- Stirs samples of 50 mL to 1 L in a beaker, at up to 3,700 rpm.
- Shaft: steel, with a knurled end 4 mm in diameter and 9 long; above it the shaft widens to 5 mm. It brings at most 5 mN m.
- The paddle is fitted on the bench, and the finished stirrer is then lowered through a 15 mm round socket.
- The shaft's end must stay covered from below.
- Wetted by aqueous acids and alkalis up to 1 mol/L, 5 to 40 °C.
- It may touch the beaker's floor when the user sets the height, so it must not scratch glass.
- 1,500 a year, plus spares.

The socket sets the diameter: 13.9 mm at the widest leaves about half a millimetre all round. Within that, three straight blades stand on a hub 8.4 mm across at the top. They are 9 mm high and 1.3 mm thick at their upper edge.

PP resists the samples, is soft enough not to mark glass, and moulds cheaply at this volume. Everything widens by 1° toward the lower face, where the mould parts, so no slide is needed. The gate is on the tip of one blade.

The hole is cored undersize and drilled to 3.9 mm. A drafted hole would grip the 4 mm knurl only at one end; a drilled one grips along all 9 mm. The hub keeps more than 2 mm of wall round it, enough to bear the press fit. The hole ends 1.5 mm above the lower face, which closes off the shaft's end.

The model, in CadQuery:

```python
"""Paddle."""

import math
import cadquery as cq


def tan(degrees):
    return math.tan(math.radians(degrees))


paddle_z = -124
stir_shaft_z = paddle_z + 3
paddle_h, paddle_r, paddle_hub, paddle_seat = 12, 7, 8.4, 4
paddle_bore, paddle_deep = paddle_seat - 0.1, paddle_z + paddle_h - stir_shaft_z


def turned(points):
    """A solid turned about Z from a contour of (radius, z)."""
    return cq.Workplane("XZ").polyline(points).close().revolve(360, (0, 0, 0), (0, 1, 0))


def point_of(d):
    """Length of a 118 degree drill's point."""
    return d / 2 / tan(59)


def drilled_hole(d, deep):
    """A blind drilled hole that runs down from z = 0."""
    return turned([(0, 0), (d / 2, 0), (d / 2, -deep), (0, -deep - point_of(d))])


def post(d, z0, z1, slope=1.0):
    """A moulded round of diameter d at z0 that widens by slope degrees on its way to z1."""
    wide = d / 2 + abs(z1 - z0) * tan(slope)
    return turned([(0, z0), (d / 2, z0), (wide, z1), (0, z1)])


def rib(length, t, z0, z1, slope):
    """A moulded rib along +X, t thick at z0, that thickens on its way to z1."""
    wide = t / 2 + abs(z1 - z0) * tan(slope)
    return (
        cq.Workplane("YZ")
        .polyline([(-t / 2, z0), (t / 2, z0), (wide, z1), (-wide, z1)])
        .close()
        .extrude(length)
    )


def paddle_moulding():
    paddle = post(paddle_hub, paddle_h, 0)
    blade = rib(paddle_r, 1.3, paddle_h - 3, 0, 1)
    for angle in (0, 120, 240):
        paddle = paddle.union(blade.rotate((0, 0, 0), (0, 0, 1), angle))
    return (
        paddle
        .intersect(post(2 * paddle_r - 0.5, paddle_h, 0))
        .cut(post(paddle_bore - 0.4, stir_shaft_z - paddle_z - 1.5, paddle_h))
    )


result = paddle_moulding().cut(drilled_hole(paddle_bore, paddle_deep).translate((0, 0, paddle_h)))
```
